Design the hub at the elbow of a folding arm that lowers charging contacts onto a bus.
- The arm is a 70 × 6 steel tube, its end coped to an 80 mm round. A plate with an 80.3 mm hole also rings the hub at one end.
- The forearm's two plates stand 136 mm apart, centred on the arm, and turn about a 25 mm pin through the hub. They swing through 104°.
- The pin runs in two sealed ball bearings 6205 (25 × 52 × 15).
- On one side a rod end 16 mm wide works beside the hub, centred 55 mm from the arm's middle. It needs a small collar between itself and the hub.
- Load on the pin: about 8.5 kN when folded.
- Outdoors, -30 to +50 °C, 300 a year.

I want the bearings as far apart as the rod end allows. Its near face is 47 mm from the middle, so a hub 88 mm long ends at 44 mm and leaves 3 mm for the collar. The bearings then sit flush with the ends, 73 mm between centres.

The outside is 80 mm, to suit the cope and the ring plate. Each seat is 15 mm deep, and the bore between them is 46 mm, which gives the outer rings a 3 mm shoulder. That leaves 14 mm of wall round the bearings, enough to weld on.

It's turned from S355 hollow bar, which saves drilling out the core. Welding the arm tube to one side pulls the hub out of round, so the seats are left with stock and bored to 51.98 mm afterwards, a light press fit for the rings.

CAD program (CadQuery, mm):

```python
"""Knee hub, its axis along z: one end lies on z = 0, and the arm's middle at z = 44."""

import cadquery as cq

SHAFT_D = 80
KNEE_BEARING = (25, 52, 15)
KNEE_HUB, KNEE_BORE = 88, 46


def turned(profile):
    """A profile of corners (diameter, z), turned about z."""
    return cq.Workplane("XZ").polyline([(d / 2, z) for d, z in profile]).close().revolve(360, (0, 0, 0), (0, 1, 0))


KNEE_SEAT = KNEE_BEARING[1] - 0.02  # N7

result = turned([
    (KNEE_BEARING[1] + 2, 0), (SHAFT_D - 1, 0), (SHAFT_D, 0.5), (SHAFT_D, KNEE_HUB - 0.5), (SHAFT_D - 1, KNEE_HUB), (KNEE_BEARING[1] + 2, KNEE_HUB), (KNEE_SEAT, KNEE_HUB - 1),
    (KNEE_SEAT, KNEE_HUB - KNEE_BEARING[2]), (KNEE_BORE, KNEE_HUB - KNEE_BEARING[2]), (KNEE_BORE, KNEE_BEARING[2]), (KNEE_SEAT, KNEE_BEARING[2]), (KNEE_SEAT, 1),
])
```
